A small conical aerial for 2,273 MHz stands on top of a tubular antenna, and it needs a conducting surface under it.

- Datum: the flat top of the tubular antenna, on its axis. The tube is 76 mm across.
- Below: a metal plug in the tube's end, with three M4 threads equally spaced on a 52 mm circle.
- Above: an insulating ring, 30 mm outside and 12 mm inside, is bonded on centrally and carries the cone. Together they weigh under 150 g and see 8 g.
- A 4 mm coaxial cable comes up the axis to the cone.
- A radome is lowered over everything afterwards; the narrowest place that must pass over this surface is 155 mm across inside.
- The surface should span about one wavelength, 132 mm.
- One a year.

Electrically this is a flat conducting disc, and the questions are how wide, how stiff, and how the cable's screen is joined to it. At 144 mm it spans 1.09 wavelengths and still leaves 5.5 mm all round as the radome comes down over it.

It is laser-cut from 3.04 mm aluminium 6061-T6 and left bare, so that it makes contact with the plug through its whole seat. The load on it is tiny: 0.15 x 78.5 = 12 N from the cone.

Three 4.5 mm holes on the 52 mm circle take the M4 screws. A 7 mm screw head there starts 22.5 mm from the axis, which is 7.5 mm outside the insulating ring, so the disc can be screwed down first or last.

The middle hole is 8 mm. The 4 mm cable passes with 2 mm to spare all round, and the hole stays inside the insulator's 12 mm bore. Left open, that 2 mm gap would keep the cable's screen off the disc, and the cone would have no proper ground to work against. So once the cable is through, and before the cone goes on, a brass washer 11 mm outside and 0.5 mm thick is soldered to the screen, then bonded over the hole with silver-filled epoxy on freshly abraded metal; it laps the disc by 1.5 mm all round and lies inside the insulator's bore.

The part in CadQuery (millimetres):

```python
"""Ground plane."""

import cadquery as cq

PLUG_BOLT_R = 26
GROUND_R = 72
GROUND_T = 3.04
CLEAR = {3: 3.4, 4: 4.5, 5: 5.5, 6: 6.6, 8: 9, 10: 11}

result = (
    cq.Workplane("XY")
    .circle(GROUND_R)
    .circle(4)
    .extrude(GROUND_T)  # a brass washer over the middle hole joins the cable's screen to the disc
    .faces(">Z")
    .workplane(origin=(0, 0, 0))
    .polarArray(PLUG_BOLT_R, 0, 360, 3)
    .hole(CLEAR[4])
)
```
